A press brake's punch holder hangs from the beam by this plate. Measure heights from the punch shoulder, sideways from the middle, depths from the plate's rear face, which lies on a 150 mm long body. The beam seat is at 100 mm, rising to 101 as the wedge behind the plate moves left; its slot takes a 13 mm tongue up to 130 mm, and its clamp lip needs a front groove 9 x 3 mm centred at 110. A punch tang fills the space below 30 mm.

M10 bolts arrive from behind at ±62, height 61, reaching 11 mm in; 6 mm dowels at ±65, height 43, stand out 8 mm. M10 screws pass at 0 and ±48, height 46, and 8 mm springs at ±24, height 39. A 15.94 mm pad slides through at height 67.2, its flange pressing forwards with 1.85 kN. An M10 x 25 screw with a 16 mm head locks a wedge behind the plate, and must travel 31 mm along a 1 in 32 slope that falls to the right, about height 91.7. The hanging weight is about 360 N.

Loads are light, but both faces must be flat and parallel, so this is C45 flat bar, milled, reamed and ground on both sides. It runs from 33 to 130 mm, which leaves 3 mm over the tang.

The wedge screw gets a slot 41.2 x 11 mm, tilted 1.8° to follow the slope; its ends stop the travel. A recess 51 x 21 mm and 7 mm deep takes the head and leaves a 6 mm floor, so 19 mm of the screw reaches the wedge. The head stands 3 mm proud, below the beam.

The pad's bore is 16 mm, 0.06 mm over the pad, so that it guides without binding. The bolt holes are tapped right through. Dowel holes are 6.1 mm, a slip fit, so the plate comes off; they are 9 mm deep with a floor and a vent. Spring holes of 8.5 mm go through, which lets the springs stand on the body behind. Slots have round ends for the cutter.

The part in OpenSCAD (millimetres):

```openscad
// Mounting plate.

$fn = 96;

LENGTH = 150;
EDGE = 1;
TANG_T = 13;  // Euro punch tang: the jaw takes one, the mounting plate ends in one
TANG_H = 30;
HEIGHT = 100;
M10 = 10;
M10_CLEAR = 11;
DOWEL_SLIP = 6.1;
DOWEL_CORE = 5.8;
DOWEL_FLOOR = 0.6;  // from the reamed depth to the drill's flat floor; the pins end short of both
DOWEL_VENT = 4;
SLOPE = 1 / 32;
MOUNT_BOTTOM = 33;
MOUNT_TOP = HEIGHT + TANG_H;
GROOVE_UP = 10;  // for the beam clamp's lip: wider and higher than a punch's groove
GROOVE_W = 9;
GROOVE_DEPTH = 3;
SLOT_Z = 91.5;
SLOT_L = 41.2;
SLOT_W = M10_CLEAR;
RECESS_L = 51;
RECESS_W = 21;
RECESS_Y = -6;
RECESS_R = 1;
SLOT_TILT = -atan(SLOPE);
BOLTS = [[-62, 61], [62, 61]];
DOWELS = [[-65, 43], [65, 43]];
DOWEL_IN_PLATE = 9;
LEVER_Z = 67.2;
PIVOT_PITCH = 48;
PIVOT_Z = 46;
PIVOTS = [for (i = [-1:1]) [i * PIVOT_PITCH, PIVOT_Z]];
PAD_HOLE = 16;
OPEN_SEATS = [[-24, 39], [24, 39]];
OPEN_POCKET = 8.5;

eps = 0.01;
THROUGH = -TANG_T - eps;

// Plane at y that faces the operator; a sketch's x, y are x, z.
module front(y) {
    translate([0, y, 0]) rotate([90, 0, 0]) children();
}

// Holes along y, from the joint at y = 0 to y.
module drill(points, d, y) {
    for (p = points)
        front(eps) translate([p[0], p[1], 0]) cylinder(d = d, h = eps - y);
}

// Reamed from the rear face; the dowels stay in the body, and the vent lets air and oil out.
module dowel_holes(d, end, far_face) {
    drill(DOWELS, d, end);
    drill(DOWELS, DOWEL_CORE, end - DOWEL_FLOOR);
    drill(DOWELS, DOWEL_VENT, far_face);
}

module mount_outline() {
    polygon([
        [-LENGTH / 2, MOUNT_BOTTOM],
        [LENGTH / 2, MOUNT_BOTTOM],
        [LENGTH / 2, MOUNT_TOP - EDGE],
        [LENGTH / 2 - EDGE, MOUNT_TOP],
        [-LENGTH / 2 + EDGE, MOUNT_TOP],
        [-LENGTH / 2, MOUNT_TOP - EDGE]
    ]);
}

// Hull of a child at both ends of an oblong.
module oblong(length, width) {
    hull()
        for (side = [-1, 1])
            translate([side * (length - width) / 2, 0]) children();
}

// Blank with its front edges chamfered.
module blank() {
    hull() {
        front(0) linear_extrude(TANG_T - EDGE) mount_outline();
        front(-TANG_T + eps) linear_extrude(eps) offset(delta = -EDGE) mount_outline();
    }
}

// Recess with a filleted floor and a chamfered mouth.
module recess() {
    r = RECESS_W / 2;
    depth = TANG_T + RECESS_Y;
    front(RECESS_Y) translate([0, SLOT_Z, 0]) {
        oblong(RECESS_L, RECESS_W)
            rotate_extrude()
                polygon(concat(
                    [[0, 0]],
                    [for (a = [-90:5:0])
                        [r - RECESS_R + RECESS_R * cos(a), RECESS_R + RECESS_R * sin(a)]],
                    [[r, depth + eps], [0, depth + eps]]
                ));
        oblong(RECESS_L, RECESS_W)
            translate([0, 0, depth - EDGE - eps])
                cylinder(r1 = r - eps, r2 = r + EDGE + eps, h = EDGE + 2 * eps);
    }
}

module slot() {
    front(eps) translate([0, SLOT_Z, 0]) rotate(SLOT_TILT)
        oblong(SLOT_L, SLOT_W) cylinder(d = SLOT_W, h = TANG_T + 2 * eps);
}

module groove() {
    translate([0, -TANG_T, HEIGHT + GROOVE_UP])
        cube([LENGTH + 2 * eps, 2 * GROOVE_DEPTH, GROOVE_W], center = true);
}

difference() {
    blank();
    recess();
    slot();
    groove();
    drill(BOLTS, M10, THROUGH);
    dowel_holes(DOWEL_SLIP, -DOWEL_IN_PLATE, THROUGH);
    drill(PIVOTS, M10_CLEAR, THROUGH);
    drill(OPEN_SEATS, OPEN_POCKET, THROUGH);
    drill([[0, LEVER_Z]], PAD_HOLE, THROUGH);
}
```
